Needed: a replaceable guard for the top of a fume duct in a laser cutter, one for each of three hoppers. The spent beam and molten slag come from above. The slag should slide off to both sides into the hopper.

Datum: the duct's flat top, at the middle of the hopper. The top is 240 mm wide. Air enters through ports in the duct's sides below it, so nothing may hang over those sides. The hopper's end plates cross above the duct. They come nearest at y = ±448, 5 mm above the duct, and they lean away from the guard at 48° as they rise. The supports for the sheet begin at z = 184.

The operator lifts the guard out by hand when it is burnt through, after removing the supports above. Volume is 900 a year.

Burning through is expected, so the guard is loose, cheap and bare. It is one laser-cut S235 sheet, 3 mm thick, with three bends.

The section is a small roof, 236 mm wide and about 99 mm high over the rounded ridge. Its two slopes lie at atan(78 / 118) = 33°, so slag runs to either side. Upright skirts of 22 mm stand on the duct and hold the slopes clear of it. A hole burnt in the roof therefore doesn't at once become a hole in the duct.

The width stays 2 mm inside each edge of the duct and leaves the air ports free. At 880 mm long, it has 8 mm at each end to the hopper plates, enough to lift it straight out. It weighs just under 7 kg, and its weight holds it in place.

CAD program (FreeCAD, mm):

```python
"""Ridge shield."""

import math
import FreeCAD as App
import Part
from FreeCAD import Vector

HEAVY_SHEET = 3
DUCT_X = 120


def make_ridge_shield():
    t = HEAVY_SHEET
    x, eaves, ridge = DUCT_X - 2, 22, 100
    start, end = -440, 440

    # Folded sheet: the points lie on the outer face; the inner radius is t
    line = [(x, 0), (x, eaves), (0, ridge), (-x, eaves), (-x, 0)]
    rise = ridge - eaves
    slope = math.hypot(x, rise)
    inner_eaves = eaves + t * (rise - slope) / x
    inner_ridge = ridge - t * slope / x
    other = [(x - t, 0), (x - t, inner_eaves), (0, inner_ridge), (t - x, inner_eaves), (t - x, 0)]

    points = [Vector(px, start, pz) for px, pz in line + other[::-1]]
    section = Part.Face(Part.makePolygon(points + points[:1]))
    sheet = section.extrude(Vector(0, end - start, 0))

    for corners, radius in ((line[1:-1], 2 * t), (other[1:-1], t)):
        middles = [Vector(px, (start + end) / 2, pz) for px, pz in corners]
        bends = [e for e in sheet.Edges
                 if any(e.CenterOfMass.distanceToPoint(m) < 0.01 for m in middles)]
        sheet = sheet.makeFillet(radius, bends)
    return sheet


result = make_ridge_shield()
Part.show(result)
```
